Two 8 mm aluminium tubes of a drone's propeller guard meet at its outer corner, in one plane and 75° apart, and this part joins them. The spoke comes from the hub and ends 8 mm short of the crossing point; the rim tube can only be fitted last, pushed in from outside past that point until its far end reaches a fixed socket, and it then ends 7 mm beyond the crossing. The corner may touch a wall before the rest of the guard, with up to 100 N, gets wet daily, and is made 160 times a year.

The order of fitting shapes this joint. The rim's bore runs right through, so its tube slides in after the spoke is in place. The spoke's socket is blind, with its floor 8 mm from the crossing, which leaves 2.6 mm of plastic at the thinnest between the spoke's end and the rim's bore.

Both sleeves are 13 mm across and reach 28 mm from the crossing. The bores are 8.2 mm, for a 0.1 mm film of epoxy, with a small lead-in at the sleeves' ends. The rim tube goes in at the ball, where the bore's edge is plain, so the tube's leading edge is broken first. The spoke is held over 20 mm, about 500 mm² of glue, so 100 N shears it at only 0.2 MPa.

A ball of 17 mm rounds the outside where it meets the wall. The rim's bore opens it 7.4 mm from the crossing, which keeps the tube's sawn edge inside. A ball of 15 mm would be too small: it would open at 6.3 mm, so the edge would stand out by more than 0.5 mm and could scratch the wall. The tube's open end would also let in water, so it is filled with epoxy once the tube is in place. A 3 mm web fills the angle and keeps the sleeves from being spread or closed. Printed PA12 makes the 75° bores in one piece, without a mould or a fixture.

The part in FreeCAD (millimetres):

```python
"""Guard corner. The rim rod slides in through it."""

import math
import FreeCAD as App
import Part
from FreeCAD import Vector


def sin(degrees):
    return math.sin(math.radians(degrees))


def cos(degrees):
    return math.cos(math.radians(degrees))


def polar(radius, degrees):
    return Vector(radius * cos(degrees), radius * sin(degrees), 0)


GLUE_GAP = 0.2  # on the diameter of a bonded socket
LEAD_IN = 0.5
GUARD_R = 385
GUARD_FAN = 48
GUARD_FOCUS = 98
ROD_D = 8
SOCKET_D = 13
NODE_L, NODE_STOP, NODE_WEB = 28, 8, 3
FOCUS, TIP = Vector(-GUARD_FOCUS, 0, 0), polar(GUARD_R, GUARD_FAN)
SPOKE_WAY, RIM_WAY = (TIP - FOCUS).normalize(), (TIP - Vector(GUARD_R, 0, 0)).normalize()


def aim(point, z_dir):
    return App.Placement(point, App.Rotation(Vector(0, 0, 1), z_dir))


def rod(start, direction, length, d):
    return Part.makeCylinder(d / 2, length, start, direction)


def turned(*profile):
    """A solid of revolution about z through (radius, z) points."""
    points = [Vector(r, 0, z) for r, z in profile]
    face = Part.Face(Part.makePolygon(points + points[:1]))
    return face.revolve(Vector(0, 0, 0), Vector(0, 0, 1), 360)


def bonded_bore(start, direction, length, d):
    """A socket for a tube, from its floor to its mouth, with a lead-in."""
    r = (d + GLUE_GAP) / 2
    bore = turned((0, 0), (r, 0), (r, length - LEAD_IN), (r + 2 * LEAD_IN, length + LEAD_IN), (0, length + LEAD_IN))
    return bore.transformed(aim(start, direction).toMatrix())


def guard_node(directions, through=None):
    base = Vector(0, 0, -NODE_WEB / 2)
    corners = [base] + [base + d * (NODE_L - 3) for d in directions]
    web = Part.Face(Part.makePolygon(corners + corners[:1])).extrude(Vector(0, 0, NODE_WEB))
    ball = Part.makeSphere(SOCKET_D / 2 + 2)  # covers the rim rod's sawn end
    ball.Placement = App.Placement(
        Vector(0, 0, 0), App.Rotation(Vector(1, 0, 0), 90) * App.Rotation(Vector(0, 0, 1), 10)
    )
    rods = [rod(Vector(0, 0, 0), direction, NODE_L, SOCKET_D) for direction in directions]
    node = web.multiFuse([ball] + rods).removeSplitter()
    for direction in directions:
        floor = -NODE_L if direction is through else NODE_STOP
        node = node.cut(bonded_bore(direction * floor, direction, NODE_L - floor, ROD_D))
    return node.removeSplitter()


rim = RIM_WAY * -1

result = guard_node([SPOKE_WAY * -1, rim], rim)
Part.show(result)
```
